Needed: 5,000 axles a year for the nose roller of a small indoor robot. From the roller's centre, its 1.1 mm bore runs 4.4 mm to each side, and the inner faces of two 1.6 mm circuit boards cross the axis at 5.4 mm to each side, each with a 1.1 mm hole square to its face, 32° off the axis. Going outward, both holes lean to the same side, in one plane. The axle is fixed on the boards' outer faces by the buyer, who has pliers and a soldering iron, and it takes a push of 0.6 N when the nose jams.

The holes in the boards don't line up with the roller, so a straight pin can't pass through all three. A bent wire can. I use 0.9 mm steel wire, which lets the roller's 1.1 mm bore turn freely and slips through the board holes.

Each end is bent 32 degrees at a radius of 1 mm and stands square to its board. It reaches 2.2 mm from the inner face, so 0.6 mm stands out of the 1.6 mm board for the solder to hold. The wire is tinned for that.

With 0.6 N at mid-span the moment is 0.6 x 10.9 / 4 = 1.64 N mm, and the stress is 1.64 / 0.0716 = 23 MPa. Soft C10C carries that easily and bends without cracking. One end comes ready bent, and the other is bent with pliers once the roller is on.

The model, in build123d:

```python
"""Axle."""

import math
from build123d import *

LEFT, RIGHT = 1, -1
HANDS = (LEFT, RIGHT)
REAR_HALF, REAR_Y = 23, -1.5
NOSE_HALF, NOSE_Y = 5.5, -78
LEAN = 30  # of the side boards, outward from the z axis
SEAM_Z = 0.4
AXLE_AT = (84.2, 2.5)
PAPERCLIP = 0.9  # No. 1 clip
AXLE_END, AXLE_BEND = 2.2, 1
X = Vector(1, 0, 0)
Z = Vector(0, 0, 1)


def sin(degrees):
    return math.sin(math.radians(degrees))


def cos(degrees):
    return math.cos(math.radians(degrees))


def tan(degrees):
    return math.tan(math.radians(degrees))


TAPER = math.degrees(math.atan2(REAR_HALF - NOSE_HALF, REAR_Y - NOSE_Y))


def side_axes(hand):
    """Along the side board's upper edge to the nose, down the board, and out of its face."""
    along, across = Vector(-hand * sin(TAPER), -cos(TAPER), 0), Vector(hand * cos(TAPER), -sin(TAPER), 0)
    return along, across * sin(LEAN) - Z * cos(LEAN), across * cos(LEAN) + Z * sin(LEAN)


def on_side(hand, a, b, proud=0):
    """A point of a side board, proud of its inner face."""
    along, down, out = side_axes(hand)
    return Vector(hand * REAR_HALF, REAR_Y, SEAM_Z) + along * a + down * b + out * proud


AXLE_CORNER = on_side(LEFT, *AXLE_AT)


def moves_through(corners):
    """Start, heading, first bending side and the wire former's moves for a line through (point, bend radius)."""
    points = [Vector(point) for point, _ in corners]
    ways = [(b - a).normalized() for a, b in zip(points, points[1:])]
    moves, used, first, side = [], 0, None, None
    for k in range(1, len(points) - 1):
        before, after, radius = ways[k - 1], ways[k], corners[k][1]
        angle = before.get_angle(after)
        toward = (after - before * after.dot(before)).normalized()
        tangent = radius * tan(angle / 2)
        feed = (points[k] - points[k - 1]).length - used - tangent
        turn = math.degrees(math.atan2(side.cross(toward).dot(before), side.dot(toward))) if first else 0
        if feed < 0.001:
            moves[-1] = ("BEND", moves[-1][1] + angle, radius)
        else:
            moves += [("FEED", feed), *[("TURN", turn)] * (abs(turn) > 0.001), ("BEND", angle, radius)]
        first, side, used = first or toward, toward * cos(angle) - before * sin(angle), tangent
    return points[0], ways[0], first, moves + [("FEED", (points[-1] - points[-2]).length - used)]


def bent_wire(diameter, start, heading, toward, moves):
    with BuildPart() as wire:
        with BuildSketch(Plane(start, z_dir=heading)):
            Circle(diameter / 2)
        with BuildLine():
            at = start
            for word, amount, *radius in moves:
                if word == "FEED":
                    Line(at, at := at + heading * amount)
                elif word == "TURN":
                    toward = toward * cos(amount) + heading.cross(toward) * sin(amount)
                else:
                    arc = [at + (heading * sin(t) + toward * (1 - cos(t))) * radius[0] for t in (0, amount / 2, amount)]
                    ThreePointArc(*arc)
                    at, heading, toward = arc[2], heading * cos(amount) + toward * sin(amount), toward * cos(amount) - heading * sin(amount)
        sweep()
    return wire.part


def axle_wire(both_ends=True):
    """Straight through the roller; the ends stand square to the side boards. The left one is bent once the roller is on."""
    ends = []
    for hand in HANDS:
        corner = X * (hand * AXLE_CORNER.X)
        ends.append([(corner, AXLE_BEND), (corner + side_axes(hand)[2] * AXLE_END, 0)])
    left = ends[0] if both_ends else [(X * (AXLE_CORNER.X + AXLE_END), 0)]
    return moves_through(ends[1][::-1] + left)


result = bent_wire(PAPERCLIP, *axle_wire())
```
